- Centres the top of a valve's closing spring and stops the piston at full lift.
- Measured down from the underside of the cylinder's roof.
- Cylinder: 46 mm bore, with a 2 mm breather in the middle of the roof that must stay open.
- Spring: 44 mm outside, 35.8 mm inside; its upper end sits 1 mm down and presses with 343 to 481 N.
- Piston hub: 35 mm across, its top 47.5 mm down when shut; it must stop after 15 mm.
- A 17 mm washer and nut on the piston, with the stem's end, rise to 20.5 mm from the roof.
- Stop load: up to 866 N at 8.6 bar.
- Dry air, bakes at 150 °C; low weight wanted.
- 1,500 a year.

One turned piece of aluminium 6061-T6 does both jobs, and the spring itself holds it against the roof, so it needs no screws.

The tube is 32.5 mm long, which is the 47.5 mm to the piston less its 15 mm travel. Its 35 mm outside leaves 0.4 mm a side within the spring. The 29 mm bore passes the washer, nut and stem end with room to spare, and leaves the breather open.

The lower edge has a 0.6 mm chamfer so that the coils do not catch on it. About 237 mm² of end face remain, and 866 N on that is only 3.7 MPa.

At the top a brim 1 mm thick lies between spring and roof. It is 45.5 mm across, so the cylinder's bore centres it. It is only squeezed flat, so 1 mm is enough.

CAD program (build123d, mm):

```python
"""Spring guide. Hangs from the roof; its lower end stops the piston."""

from build123d import *

KF_LAND = 4.5
CAP_FLOOR = 1
EDGE = 0.3  # broken edges
SHELL_H = 43.5
TUBE_H = 24
CONE_H = 13
FLANGE_H = 15
BONNET_H = 12.7
SPIGOT_H = 5
STROKE = 15
PISTON_H = 10
PISTON_GAP = 1
GUIDE_D, GUIDE_BORE, GUIDE_BRIM_D, GUIDE_BRIM = 35, 29, 45.5, 1
CYLINDER_H = 66
ROOF = 2.5
TUBE_Z = CAP_FLOOR + KF_LAND
CONE_Z = TUBE_Z + TUBE_H
FLANGE_Z = CONE_Z + CONE_H + SHELL_H
BONNET_Z = FLANGE_Z + FLANGE_H
FOOT_Z = BONNET_Z + BONNET_H
BUSH_Z = FOOT_Z + SPIGOT_H
PISTON_Z = BUSH_Z + PISTON_GAP
ROOF_Z = FOOT_Z + CYLINDER_H - ROOF
GUIDE_H = ROOF_Z - PISTON_Z - PISTON_H - STROKE
HANGING = (Align.CENTER, Align.CENTER, Align.MAX)


def rims(part, d):
    """The round edges of one diameter, lowest first."""
    return part.edges().filter_by(GeomType.CIRCLE).filter_by(lambda e: abs(2 * e.radius - d) < 0.001).sort_by(Axis.Z)


with BuildPart() as guide:
    Cylinder(GUIDE_D / 2, GUIDE_H, align=HANGING)
    Cylinder(GUIDE_BRIM_D / 2, GUIDE_BRIM, align=HANGING)
    Hole(GUIDE_BORE / 2)
    chamfer(rims(guide, GUIDE_D)[0], 2 * EDGE)

result = guide.part
```
